Please design the standing board of an electric skateboard. Datum: board centre, y lengthwise.

- Axles at y ±485. Each truck's plate, 56 × 92 × 4.5 with R6 corners, is centred at y ±440 and drops in flush from above. Its body below is 29 wide and runs outward from y ±398.
- M5 truck screws at x ±20.65, y ±405 and ±468.5, with a second truck place 11.5 further out.
- Battery case underneath, 191 wide, M4 screws at x ±83, y ±20, ±116, ±212, ±311.
- Two cable clips under the tail, screwed at x ±22, y -431 and -449.
- Tyres begin at x ±107, y ±436, and steer 20°.

The rider stands 10 below the truck plates and needs edges to push against. Load 1,000 N at the middle, 1.5 times as proof, with 15 mm of give or more. Outdoor use. Our press bends one way only. 4,000 a year.

The board must be springy yet carry 1,500 N over a 970 span, so I use bamboo laminate, 14 thick when finished. The plies are bent over a form through both drops and run unbroken along the centre. The press can't add a cross curve, so the concave is routed on both faces: flat in the middle, then rising at 6° to give the feet an edge. The edges end up 8 higher than the middle, so the blank must be pressed at least 23 thick to leave 14 everywhere.

The waist is 196 wide, just enough to cover the case. There 364 Nm gives about 74 MPa, and some 80 at the screw holes, against 80 to 100 for the laminate. That margin is thin and needs a load test. Beside the waist the board widens to about 241 for the feet, and it narrows to 96 between the wheels.

Each end has a 30 wide slot for the truck's body and a 57 wide rebate, 4.5 deep, for its plate. Both are open outward, so the truck can move to its second holes. The clip screws' pilots stop 8.2 deep, since only 9.5 of wood is left under the rebate.

CAD program (CadQuery, mm):

```python
"""Deck. x and y start at the board's centre, z at the ground: the middle of the standing surface is at z 110, the truck plates' top at 120."""

import math
import cadquery as cq

DECK_L, DECK_T, DECK_EDGE_R = 1010, 14, 3
PLATFORM_Z, NOSE_Z, FLANK_X, FLANK, CONCAVE_R = 110, 120, 42, 6, 330
DROP_Y, DROP, DROP_R = 384, 14, 40
BLANK_W, BLANK_L = 246, 1024
OUTLINE = [(98, 0, 0), (98, 115, 20), (119, 137, 20), (121, 258, 700), (115, 355, 20), (48, 396, 40), (48, 467, 200), (44, DECK_L / 2, 15)]  # a quarter: x, y, corner radius
FORK_W, FORK_R, REBATE_PLAY = 30, 9, 0.5
WHEELBASE, LONG_WHEELBASE = 970, 993
FLANGE_W, FLANGE_L, FLANGE_T, FLANGE_Y, FLANGE_R = 56, 92, 4.5, -45, 6
HOLES_W = 41.3
HOLES_L = 63.5
HOLES_Y = -80
TRUCK_HOLES = [(s * HOLES_W / 2, HOLES_Y + y) for s in (-1, 1) for y in (0, HOLES_L)]
DECK_HOLES = [(x, y + shift) for x, y in TRUCK_HOLES for shift in (0, (LONG_WHEELBASE - WHEELBASE) / 2)]  # each truck has a second place further out
BOSS_L = 37
BOSS_Y = -68.5
CASE_Z = 69
CASE_HOLES = [(s * 83, t * y) for s in (-1, 1) for t in (-1, 1) for y in (20, 116, 212, 311)]
SCREW_Z = 113.7
CLIP_X = 35.5
CLIP_Y = 45
CLIP_HOLES, PILOT_D, PILOT_DEPTH = [(-13.5, -9), (-13.5, 9)], 2.2, 8.2


def tan(degrees):
    return math.tan(math.radians(degrees))


def rounded(corners):
    """A face through the corners (x, y, radius)."""
    points = [c[:2] for c in corners]
    face = cq.Sketch().polygon(points + points[:1])
    for x, y, radius in corners:
        face = face.reset().vertices(cq.selectors.NearestToPointSelector((x, y, 0))).fillet(radius)
    return face.reset()


def flank(x):
    return PLATFORM_Z + (x - FLANK_X) * tan(FLANK)


def trough(depth):
    """All that lies above a surface so far under the deck's concave."""
    w = BLANK_W / 2
    points = [(x, z - depth) for x, z in ((-FLANK_X, PLATFORM_Z), (FLANK_X, PLATFORM_Z), (w, flank(w)), (w, 200), (-w, 200), (-w, flank(w)))]
    section = cq.Sketch().polygon(points + points[:1]).vertices("<Y").fillet(CONCAVE_R).reset()
    return cq.Workplane("XZ", origin=(0, BLANK_L / 2, 0)).placeSketch(section).extrude(BLANK_L)


def riding_surface():
    """All that lies under the deck's top: the concave platform, two ramps and two flat ends."""
    foot = DROP_Y - NOSE_Z / tan(DROP)
    side = (
        cq.Sketch()
        .polygon([(foot, 0), (BLANK_L / 2, 0), (BLANK_L / 2, NOSE_Z), (DROP_Y, NOSE_Z), (foot, 0)])
        .vertices(cq.selectors.NearestToPointSelector((DROP_Y, NOSE_Z, 0)))
        .fillet(DROP_R)
        .reset()
    )
    ramp = cq.Workplane("YZ", origin=(-BLANK_W / 2, 0, 0)).placeSketch(side).extrude(BLANK_W)
    ground = (
        cq.Workplane("XY")
        .box(BLANK_W, BLANK_L, NOSE_Z, centered=(True, True, False))
        .cut(trough(0))
        .union(ramp)
        .union(ramp.rotate((0, 0, 0), (0, 0, 1), 180))
    )
    return (
        ground.edges()
        .filter(
            lambda e: 330 < abs(e.Center().y) < DROP_Y - 6
            and abs(e.Center().x) < BLANK_W / 2 - 1
            and e.Center().z > PLATFORM_Z - 1
        )
        .fillet(DROP_R)
    )


def deck_outline():
    side = [(x, -y, r) for x, y, r in OUTLINE[:0:-1]] + OUTLINE[1:]
    return rounded(side + [(-x, -y, r) for x, y, r in side])


def fork_outlines():
    """The slot for the baseplate's body and the rebate for its flange, both open at the deck's end."""
    slot = (
        cq.Sketch()
        .push([(0, BOSS_Y - BOSS_L / 2 - REBATE_PLAY + 130 / 2)])
        .rect(FORK_W, 130)
        .reset()
        .vertices()
        .fillet(FORK_R)
        .reset()
    )
    rebate = (
        cq.Sketch()
        .push([(0, FLANGE_Y - FLANGE_L / 2 - REBATE_PLAY + 130 / 2)])
        .rect(FLANGE_W + 2 * REBATE_PLAY, 130)
        .reset()
        .vertices()
        .fillet(FLANGE_R + REBATE_PLAY)
        .reset()
    )
    return slot, rebate


PILOTS = [(s * (CLIP_X + x), CLIP_Y - WHEELBASE / 2 + s * y) for s in (1, -1) for x, y in CLIP_HOLES]

slot, rebate = fork_outlines()
top = cq.Workplane("XY", origin=(0, WHEELBASE / 2, NOSE_Z))
fork = (
    top.placeSketch(slot).extrude(-DECK_T)
    .union(top.placeSketch(rebate).extrude(-FLANGE_T))
    .union(top.pushPoints(DECK_HOLES).circle(2.75).extrude(-DECK_T))
)
pilots = (
    cq.Workplane("XY", origin=(0, 0, NOSE_Z - DECK_T))
    .pushPoints(PILOTS)
    .circle(PILOT_D / 2)
    .extrude(PILOT_DEPTH)
)

ground = riding_surface()
deck = (
    cq.Workplane("XY", origin=(0, 0, CASE_Z))
    .placeSketch(deck_outline())
    .extrude(NOSE_Z)
    .intersect(ground)
    .cut(ground.translate((0, 0, -DECK_T)))
)
rim = deck.faces().filter(lambda f: abs(f.normalAt().z) < 0.01)
deck = rim.edges("not |Z").fillet(DECK_EDGE_R)
deck = deck.cut(fork).cut(fork.rotate((0, 0, 0), (0, 0, 1), 180))
deck = (
    deck.copyWorkplane(cq.Workplane("XY", origin=(0, 0, SCREW_Z + 2)))
    .pushPoints(CASE_HOLES)
    .cskHole(2 * 2.25, 2 * 6.5, 90, depth=2 * DECK_T)
)

result = deck.cut(pilots)
```
